Between a robot arm's foot and a cart's slotted table goes one adapter, 3,000 a year. Take the arm's vertical axis as datum.

The foot is round, 149 mm across. Four M8 screws come down through it on a 132 mm circle, at 45° to the cart's sides, and reach 15 mm below its face. It is located by two 8 mm dowels at x = ±63 mm, for which it has a hole and a slot 10 mm deep.

The table below is flat. M6 bolts go down through it into steel beams at x = ±85, y = ±90 mm.

The arm can put 205 N m of tilting moment on the foot in a brake stop. The foot must sit flat, and the arm must return to the same place after removal. Keep the bolt heads below the top surface. The cell works indoors and is wiped down.

The two bolt patterns do not coincide, so a flat plate carries the load from one to the other. It is milled from 6061-T6 plate. Rolled plate is not flat enough for the foot, so both faces are skimmed.

The arm can tilt the foot in any direction. Along a diagonal the screws fare worst: at 205 N m, one M8 screw 132 mm from the opposite one pulls with about 1.6 kN. The plate is 20 mm thick, and its M8 threads go right through, so the screws' full 15 mm engages.

In plan it is 200 × 210 mm, which leaves 15 mm from every M6 centre to the edge. Those holes are 6.6 mm, with counterbores 11 mm across and 8 deep. The 6 mm heads lie 2 mm below the surface, over 12 mm of metal.

Two reamed holes at ±63 mm hold the 8 mm dowels by a light press fit. They stay in the plate when the arm is lifted off and set its position again. The upper edges are chamfered by 0.5 mm.

The model, in build123d:

```python
"""Arm plate."""

import math
from build123d import *

CLEAR = {3: 3.4, 4: 4.5, 5: 5.5, 6: 6.6, 8: 8.5, 12: 13}
HEAD = {3: 5.5, 4: 7, 5: 8.5, 6: 10, 8: 13}
LEAD = 0.5  # chamfer of the upper edges
PRESS = 0.015
FOOT_CIRCLE_R = 66
FOOT_PIN_AT = 63
FOOT_PIN = 8
SLOT_PITCH = 45
ARM_PLATE, ARM_PLATE_SCREWS, ARM_PLATE_SINK = (200, 210, 20), (170, 4 * SLOT_PITCH), 8
DOWN = (Align.CENTER, Align.CENTER, Align.MAX)


def polar(radius, angle):
    return radius * math.cos(math.radians(angle)), radius * math.sin(math.radians(angle))


def circle_of(radius, count, start=None):
    """Evenly spaced points; the first lies half a step from +x unless start is given."""
    return [polar(radius, (180 / count if start is None else start) + k * 360 / count) for k in range(count)]


def corners(length, width):
    return [(i * length / 2, j * width / 2) for i, j in ((1, 1), (-1, 1), (-1, -1), (1, -1))]


with BuildPart() as part:
    Box(*ARM_PLATE, align=DOWN)
    chamfer(part.edges().group_by(Axis.Z)[-1], LEAD)
    with Locations(*corners(*ARM_PLATE_SCREWS)):
        CounterBoreHole(CLEAR[6] / 2, HEAD[6] / 2 + 0.5, ARM_PLATE_SINK)
    with Locations(*circle_of(FOOT_CIRCLE_R, 4)):
        Hole(4)
    with Locations(*circle_of(FOOT_PIN_AT, 2, 0)):
        Hole(FOOT_PIN / 2 - PRESS)

result = part.part
```
